When a small tracked robot is stood on its tail, it rests partly on a ball behind its body. Design the piece that joins that ball's holder to the robot's rear beam.

The beam offers M4 threads at x = ±16 mm on its rear face; take the point midway between them as the origin, with y up. Spacers of 7 mm diameter keep the piece 5 mm off the beam. The holder's foot sits on the rear side, on two M4 screws at (±8, 24). The ball's centre is at y = 39, and the ball pushes square to the piece with up to 11 N, the whole weight of the robot. Pupils will also want to bolt their own parts on, from a set with M4 holes on an 8 mm grid. Dry indoor use, 20,000 a year.

The two pairs of screws, 32 mm apart below and 16 mm apart above, suggest a T: a short bar on the beam and a stem up to the holder. I blank it from 2 mm 6061-T6 and anodise it. A flat part with many equal holes suits a die.

The bar is 40 × 8 mm, and the stem 24 mm wide up to y = 28. The stem carries three columns of 4.2 mm holes on the 8 mm grid, in four rows from y = 0, so pupils can bolt on their own parts. Two more holes, at x = ±16, meet the beam.

The holes set the strength. Across the row at y = 8 only 24 - 3 × 4.2 = 11.4 mm of metal remains. The ball's 11 N acts 31 mm above it, so the stress is 11 × 31 / (11.4 × 2² / 6) = 45 MPa, far below the alloy's yield. All corners have a 2 mm radius, also the inner ones, where stem and bar meet.

CAD program (CadQuery, mm):

```python
"""T plate."""

import cadquery as cq

GRID = 8
M4_CLEAR = 4.2
PLATE_T, PLATE_R = 2, 2


def both_sides(points):
    """A half outline from the centre line outward and back, closed by its mirror image."""
    return [*points, *((-x, y) for x, y in reversed(points) if x)]


half = [(2.5 * GRID, -GRID / 2), (2.5 * GRID, GRID / 2), (1.5 * GRID, GRID / 2), (1.5 * GRID, 3.5 * GRID)]
plate = (
    cq.Workplane("XY")
    .polyline(both_sides(half))
    .close()
    .extrude(PLATE_T)
    .edges("|Z")
    .fillet(PLATE_R)
    .faces(">Z")
    .workplane(origin=(0, 0, PLATE_T))
    .rarray(GRID, GRID, 3, 4, center=(True, False))
    .hole(M4_CLEAR)
    .pushPoints([(-2 * GRID, 0), (2 * GRID, 0)])
    .hole(M4_CLEAR)
)

result = plate
```
